Three sensors at a drone's nose share one housing, hung from a flat lid. Datum: centre of the lid's underside; x aft, y right. The lid will be cut to suit the housing.

- Lid screws: 2.9 mm thread-forming, at (−34, ±60) and (34, ±35).
- Sensor seats: 31 mm below the lid, with 2.2 mm thread-forming screws.
- Landing camera at (−20, 17), screws 22 mm either side in y. Its 18 mm lens tube reaches 67 mm below the lid and looks down through a 30 x 2 mm glass.
- Rangefinder at (8, −48), screws ±22 mm. Its 14 x 30 mm nose reaches 39 mm below the lid.
- Radar, 11 x 42 x 16 mm, at (−24, −46), screws ±26 mm. It looks forward through the housing.
- Sensors weigh 70 g; landing gives 8 g.
- Rain: water must drain and stay off the camera glass.
- 100 a year.

Radar rules out metal, since it has to see through the front wall. I sinter the pod in PA12 with a 1.8 mm wall. At 100 a year that avoids a mould for a tub with a deep barrel and ten bosses. Radar loss through the wall is to be tested.

The tub is 78 x 174 mm and 39 mm deep. Only the camera needs more depth, so a 36 mm barrel drops another 34 mm around its lens. The glass rests on a ledge round a 25 mm hole, about 2 mm below the lens tube.

Water that gets in runs across the floor. A lip round the barrel, 5.7 mm high inside, keeps the floor's water from the glass, and a 6 mm hole drains it. But the lip merges with the front wall over about 11 mm, and alone it lets water that runs down the wall there onto the glass. So I close the barrel's mouth with a ring of 1 mm closed-cell foam, 36 mm outside and 17 mm inside, cut flat 17.2 mm from its centre where it meets the front wall, bonded to the lip all round and tight on the 18 mm lens tube. At the wall the bond is only 1 mm wide, so it must have no gap there. The camera's seat is 0.5 mm above the lip, so the camera presses on the foam. The glass goes in before the ring, as it can't pass the ring's hole. The rangefinder's window has 0.3 mm of play a side.

Sensor bosses bring all three seats to one level. The lid's bosses are 14 mm long for 10 mm screw holes.

The model, in CadQuery:

```python
"""Nose pod. Origin: centre of the floor's underside, 39 mm below the lid's underside; Z up.

A lip round the camera's barrel turns the floor's water to the drain; at the front it merges with the wall.
A foam ring, bonded on the lip after the glass is in, closes the barrel's mouth round the lens tube.
"""

import cadquery as cq

pilot = {2.2: 1.8, 2.9: 2.3}  # thread-forming screws in plastics
nose_size = (78, 174, 39)
nose_front_r = 14
nose_rear_r = 42
nose_edge_r = 8
nose_wall = 1.8
barrel_at, barrel_d, barrel_drop, window_d = (-20, 17), 36, 34, 30
nose_lid_screws = [(-34, -60), (-34, 60), (34, -35), (34, 35)]
sensor_boss_h = 8
barrel_lip = 7.5
nose_drain = (12, 45)
nose_drain_d = 6
camera_ears, ranger_at, ranger_ears, ranger_window, radar_at, radar_ears = 22, (8, -48), 22, (14, 30), (-24, -46), 26


def rods(d, points, z, length):
    return cq.Workplane(origin=(0, 0, z)).pushPoints(points).circle(d / 2).extrude(length)


def nose_body(inset):
    body = (
        cq.Workplane(origin=(0, 0, inset))
        .box(nose_size[0] - 2 * inset, nose_size[1] - 2 * inset, nose_size[2] - inset, centered=(True, True, False))
        .edges("|Z and <X")
        .fillet(nose_front_r - inset)
        .edges("|Z and >X")
        .fillet(nose_rear_r - inset)
        .faces("<Z")
        .edges()
        .fillet(nose_edge_r - inset)
    )
    return body.union(rods(barrel_d - 2 * inset, [barrel_at], inset - barrel_drop, barrel_drop + nose_edge_r))


sensor_holes = [(x, y + s * ears) for (x, y), ears in ((barrel_at, camera_ears), (ranger_at, ranger_ears), (radar_at, radar_ears)) for s in (1, -1)]

lip = cq.Workplane(origin=(*barrel_at, 0)).circle(barrel_d / 2).circle(barrel_d / 2 - nose_wall).extrude(barrel_lip)
ranger_opening = (
    cq.Workplane(origin=(*ranger_at, 0))
    .rect(ranger_window[0] + 0.6, ranger_window[1] + 0.6)
    .extrude(nose_wall)
    .edges("|Z")
    .fillet(5.3)
)

result = (
    nose_body(0)
    .cut(nose_body(nose_wall))
    .union(lip)
    .cut(rods(window_d - 5, [barrel_at], -barrel_drop, nose_wall))
    .cut(rods(nose_drain_d, [nose_drain], 0, nose_wall))
    .cut(ranger_opening)
    .union(rods(5.5, sensor_holes, 1, sensor_boss_h - 1))
    .cut(rods(pilot[2.2], sensor_holes, sensor_boss_h, -6))
    .union(rods(7.5, nose_lid_screws, nose_size[2], -14))
    .cut(rods(pilot[2.9], nose_lid_screws, nose_size[2], -10))
)
```
